To recalibrate a pipette, the user pushes this switch up 2 mm with a pointed tool. It must lift a gear 1.8 mm off its clutch, stop the clutch turning, and stay up.

Datum: the counter axle, at the gear's underside when down.
- Gear: 8 mm skirt, sprung down with 0.7 N, rising to 1.4 N.
- Clutch: ten dogs, 6.4 mm across and 0.8 mm deep, from 1.2 mm below to 1 mm above; under them a 4.7 mm neck. A gap between dogs faces the front whenever the volume knob is locked.
- Guides: a face 5.4 mm in front of the axle (the edge of a shelf from 4.6 to 2.9 mm below), ribs at 7.05 mm, side walls 11 mm apart.
- Walls: 0.7 mm radius notches centred 5.2 mm off the middle, 11.4 and 9.4 mm below.
- Cover: outside 10.3 mm in front; slot 3.8 mm wide, from 2.4 mm below to 1.6 mm above.
- Figure wheel: 11.6 mm across, up to 6.9 mm below.

It is steamed at 121 °C. 10,000 a year.

The switch has to lift, lock and latch, and one moulding does all three. It is PEEK, because the latch arms must stay springy after steaming.

A 1.4 mm plate, 10.8 mm wide, slides between face and ribs. Two tines, 6.7 mm apart, pass the clutch and reach 0.8 mm beyond the axle's centre, so they lift the gear on both sides. They start 0.2 mm under it: 2 mm of travel gives 1.8 mm of lift.

A tapered pin ends 2.6 mm from the axle. Down, it clears the clutch's neck by 0.25 mm. Up, it enters 0.6 mm between the dogs.

Each latch arm is 5.6 mm long and 1 mm thick and bends about 0.4 mm between notches: 1.5 × 1 × 0.4 / 5.6² = 1.9% strain.

The nub, 3 × 2 mm, ends 0.8 mm below the cover's surface, so a finger does not move it by accident. With a flat end, a pointed tool could not move it either: both down and up the nub fills its end of the slot to within 0.03 mm, so the point would find no edge to push. A dimple 1 mm across and 1 mm deep in the middle of the nub's end therefore takes the point. Fork and pin lie in the mould's core, the nub in the cavity; the dimple tapers by 3° a side, to come off its pin there.

CAD program (CadQuery, mm):

```python
"""Calibration switch, drawn down. Raised, its fork lifts the clutch gear off the dogs and its pawl holds the counter. The brief's datum is at x 12.5, y 0, z 64.4; x points to the front, z up."""

import math

import cadquery as cq

SWITCH_TRAVEL = 2
DECLUTCH = 1.8
WINDOW_W = 11
SLOT_Z, NUB_W, NUB_H = 64, 3, 2
COUNTER = cq.Vector(12.5, 0)
READING = [0, 0, 4, 0]  # the counter's figures; their number sets the shelf's height
WHEEL_Z = 35.5
WHEEL_H = 6
SHELF_Z, SHELF_T = WHEEL_Z + len(READING) * WHEEL_H + 0.25, 1.8
CLUTCH_Z = SHELF_Z + SHELF_T + 0.05
GEAR_Z = 64.4
DOG_R = 3.2
DOG_DEPTH = 0.8
SWITCH_X, SWITCH_T, SWITCH_Z, SWITCH_TOP, FORK_Y = 18, 1.4, 58.6, 68, 3.85
DETENT_AT, DETENT_R, DETENT_T = (5.2, 53), 0.7, 1
FORK_TOP = GEAR_Z + DECLUTCH - SWITCH_TRAVEL

edge = WINDOW_W / 2 - 0.1

# plate, with a detent arm at each side
plate = (
    cq.Workplane("YZ", origin=(SWITCH_X, 0, 0))
    .polyline([
        (0, SWITCH_Z),
        (edge - DETENT_T, SWITCH_Z),
        (edge - DETENT_T, DETENT_AT[1]),
        (edge, DETENT_AT[1]),
        (edge, SWITCH_TOP),
        (0, SWITCH_TOP),
    ])
    .close()
    .extrude(SWITCH_T)
)
detent = (
    cq.Workplane("YZ", origin=(SWITCH_X, 0, 0))
    .center(*DETENT_AT)
    .circle(DETENT_R)
    .extrude(SWITCH_T)
)

# fork
fork_tip = COUNTER.x - 0.8
fork_l = SWITCH_X - fork_tip
draft = fork_l * math.tan(math.radians(0.5))
fork = (
    cq.Workplane("YZ", origin=(fork_tip, FORK_Y, FORK_TOP - 1))
    .rect(1 - 2 * draft, 2 - 2 * draft)
    .workplane(offset=fork_l)
    .rect(1, 2)
    .loft(ruled=True)
)

# pawl
pawl = (
    cq.Workplane("XZ", origin=(COUNTER.x + DOG_R - DOG_DEPTH + 0.2, 0, CLUTCH_Z + 0.7))
    .polyline([(0, 0), (0, 0.25), (0.7, 0.65), (3.2, 0.7), (3.2, 0)])
    .close()
    .revolve(360, (0, 0, 0), (1, 0, 0))
)

# nub, with a dimple for the tool's point
nub = (
    cq.Workplane(origin=(SWITCH_X + SWITCH_T + 1.3, 0, SLOT_Z - SWITCH_TRAVEL / 2))
    .box(2.6, NUB_W, NUB_H)
    .faces(">X")
    .workplane()
    .circle(0.5)
    .cutBlind(-1, taper=3)
)

result = (
    plate.union(detent)
    .union(fork)
    .mirror("XZ", union=True)
    .union(pawl)
    .union(nub)
    .clean()
)
```
